This small gear is the driving half of the first compound gear in a robot joint's drive; 96 are needed a year. It turns with two bushes, each 2.67 mm outside and 1.7 mm long, on a fixed 1.5 mm pin, between a floor and a spacer 3.8 mm apart. Measured from its lower end, it carries a brass wheel of 3.6 mm bore from 0.25 to 1.75 mm, and drives a 54-tooth wheel (module 0.3, 20°, profile shift −0.3) from 2.05 to 3.55 mm, at 10.05 mm centres. It passes 16 mN m continuously at about 2,500 rpm, and 71 mN m when an overload clutch slips. It runs in grease in a closed housing.

The centre distance fixes the teeth: 2 × 10.05 / 0.3 − 54 = 13. A shift of +0.3 matches the wheel and keeps so few teeth from being undercut.

The blank is turned and hobbed in 42CrMo4. At slip the tooth force is 71 / 1.95 = 36 N, or 80 MPa on 1.5 × 0.3 mm before the form factor, so it needs no hardening.

The teeth run the full 3.65 mm, which leaves 0.15 mm of float. Over the first 1.75 mm they are turned down to 3.64 mm. These stubs bite into the brass wheel's 3.6 mm bore and drive it without a key. A 0.2 mm lead starts the press.

One straight 2.7 mm bore takes both bushes. It leaves 0.3 mm of steel under the tooth roots, the thinnest place.

CAD program (FreeCAD, mm):

```python
"""First pinion."""

import math
import FreeCAD as App
import Part
from FreeCAD import Vector


def polar(radius, angle):
    return Vector(radius * math.cos(math.radians(angle)), radius * math.sin(math.radians(angle)), 0)


FINE = 0.3
PINION_TEETH = 13
FINE_SHIFT = 0.3
PRESSURE_ANGLE = 20
WHEEL_RISE = 0.25
FAST_WIDTH, FAST_BORE = 1.5, 3.6
FAST_GRIP = 0.04  # the wheel is pressed on its pinion's turned-down teeth: they bite into brass
FIRST_LENGTH = 3.65
BUSH_SEAT = 2.7  # a bush in each end; the first pinion's seat runs right through


def turned(outline):
    """A body of revolution from (radius, place along the axis) corners."""
    points = [Vector(r, 0, z) for r, z in outline]
    face = Part.Face(Part.makePolygon(points + points[:1]))
    return face.revolve(Vector(0, 0, 0), Vector(0, 0, 1), 360)


def tip_radius(module, teeth, shift):
    return module * (teeth / 2 + 1 + shift)


def gear_outline(module, teeth, shift, backlash, pressure_angle):
    """Involute teeth, the first of them on +x."""
    pressure = math.radians(pressure_angle)
    base, tip = module * teeth / 2 * math.cos(pressure), tip_radius(module, teeth, shift)
    root = tip - 2.25 * module
    involute = lambda a: math.tan(a) - a
    thick = module * (math.pi / 2 + 2 * shift * math.tan(pressure)) - backlash
    half = lambda r: math.degrees(thick / (module * teeth) + involute(pressure) - involute(math.acos(min(base / r, 1))))
    low = max(base, root)
    middle, step, edges = (low + tip) / 2, 360 / teeth, []
    for k in range(teeth):
        at = lambda r, side, turn=0: polar(r, (k + turn) * step + side * half(r))
        if low > root:
            edges.append(Part.LineSegment(at(root, -1), at(low, -1)).toShape())
        edges.append(Part.Arc(at(low, -1), at(middle, -1), at(tip, -1)).toShape())
        edges.append(Part.Arc(at(tip, -1), at(tip, 0), at(tip, 1)).toShape())
        edges.append(Part.Arc(at(tip, 1), at(middle, 1), at(low, 1)).toShape())
        if low > root:
            edges.append(Part.LineSegment(at(low, 1), at(root, 1)).toShape())
        edges.append(Part.Arc(at(root, 1), at(root, 0, 0.5), at(root, -1, 1)).toShape())
    return Part.Face(Part.Wire(edges))


PINION_GEAR = (FINE, PINION_TEETH, FINE_SHIFT, 0, PRESSURE_ANGLE)
SEAT_LEAD = 0.2

seat_d, seat = FAST_BORE + FAST_GRIP, WHEEL_RISE + FAST_WIDTH

part = gear_outline(*PINION_GEAR).extrude(Vector(0, 0, FIRST_LENGTH))

# the wheel's seat, turned with its seam in a gap between teeth
turning = turned([(seat_d / 2 - SEAT_LEAD, 0), (seat_d, 0), (seat_d, seat), (seat_d / 2, seat), (seat_d / 2, SEAT_LEAD)])
turning.rotate(Vector(0, 0, 0), Vector(0, 0, 1), 180 / PINION_TEETH)
part = part.cut(turning)

part = part.cut(Part.makeCylinder(BUSH_SEAT / 2, FIRST_LENGTH))

result = part
Part.show(result)
```
